This is the upper half of a folding table's jointed leg, and its handle. Datum: the knee axis, with x toward the upper hinge. Heights are from the plane of its upper face when open.

- Knee: 10 mm pins at x = 0, 18.5 mm below the plane. The lower legs' inner faces are 373.5 mm apart, with a 17 mm sleeve and 0.5 mm play each side.
- Hinge: 12 mm shoulders at x = 299 mm, 9.5 mm below the plane. 30 mm long with 1.5 mm washers, they stand outward from lug faces 279 mm apart.
- Stop tabs are welded to the upper face from x = -27 to -107 mm.
- Folded, with the table lying on its top, it rests on a ledge 350 mm long across the table.
- Load: 870 N at each hinge, bending 92 N·m at each knee pin.
- One hand must grip it beyond the knee.
- Dry indoor use; 2,000 a year.

Two arms and a handle can be one bent tube, which also ties the arms together without a welded crossbar.

The 30 mm shoulders, less a 1.5 mm washer and 0.5 mm of play, call for a tube 28 mm wide. The arms' centres are 310.5 mm apart, so the piece is 338.5 mm wide and fits the 350 mm ledge.

With a 2 mm wall in S355, the section at the knee hole has about 1,380 mm³; 92 N·m gives some 67 MPa.

The knee hole is 4.5 mm below the tube's middle and the hinge hole 4.5 mm above it, as the two axes ask. They are drilled at 10.3 and 12.3 mm after bending, on the straight arms.

Both bends have a centre-line radius of 84 mm, three tube depths, so one tool makes them. The bow's centre line runs 150 mm past the knee, with a straight of about 142 mm to grip.

The part in CadQuery (millimetres):

```python
"""U-brace. The arms along x, the knee at x = 0; z = 0 is the tube's middle, 14 mm below the upper face."""

import cadquery as cq

GRID = 50.8
ANGLE_T, GAUGE = 3, 16  # steel angle of the table's frame: its thickness, and from its outer corner to its screws
SIDE_Y = 5 * GRID
CROSS_L = 2 * (SIDE_Y + GAUGE - ANGLE_T)  # clear width of the table's frame, between the upright legs of its side angles
TUBE, TUBE_R = 28, 3
WALL = 2
KNEE = 169
HINGE, PIVOT_END = 468, 15
KNEE_BELOW, HINGE_ABOVE = 4.5, 4.5  # off the tubes' middle: the knee lies 6 past centre, and load shuts it on its tabs
BOW_R, BOW_REACH = 3 * TUBE, 150  # centre line of the U-brace: its radius, and how far it runs past the knee
LUG_T = 10
SHOULDER_HOLE = 12.3
THRUST_T = 1.5
PIN_HOLE = 10.3
SHORT_SLEEVE_L = 12
LONG_SLEEVE_L = 17
PLAY = 0.25
SEAT = TUBE / 2 + PLAY  # from the middle of a tube to the head, washer or sleeve beside it
LUG_Y = CROSS_L / 2 - LUG_T
LONG_Y = LUG_Y - THRUST_T - SEAT
SHORT_Y = LONG_Y - SHORT_SLEEVE_L - 2 * SEAT
BOW_Y = SHORT_Y - LONG_SLEEVE_L - 2 * SEAT
ARM = HINGE - KNEE

BOW_HOLES = [(ARM, HINGE_ABOVE, SHOULDER_HOLE), (0, -KNEE_BELOW, PIN_HOLE)]

end = ARM + PIVOT_END
path = (
    cq.Workplane("XY")
    .moveTo(end, -BOW_Y)
    .lineTo(BOW_R - BOW_REACH, -BOW_Y)
    .tangentArcPoint((-BOW_REACH, BOW_R - BOW_Y), relative=False)
    .lineTo(-BOW_REACH, BOW_Y - BOW_R)
    .tangentArcPoint((BOW_R - BOW_REACH, BOW_Y), relative=False)
    .lineTo(end, BOW_Y)
    .wire()
)


def swept_bar(width, radius):
    flat = width - 2 * radius
    return (
        cq.Workplane("YZ", origin=(end, -BOW_Y, 0))
        .rect(flat, flat)
        .offset2D(radius)
        .sweep(path)
    )


bow = swept_bar(TUBE, TUBE_R).cut(swept_bar(TUBE - 2 * WALL, TUBE_R - WALL))
for x, z, d in BOW_HOLES:
    bow = bow.cut(
        cq.Workplane("XZ").center(x, z).circle(d / 2).extrude(BOW_Y + TUBE, both=True)
    )

result = bow
```
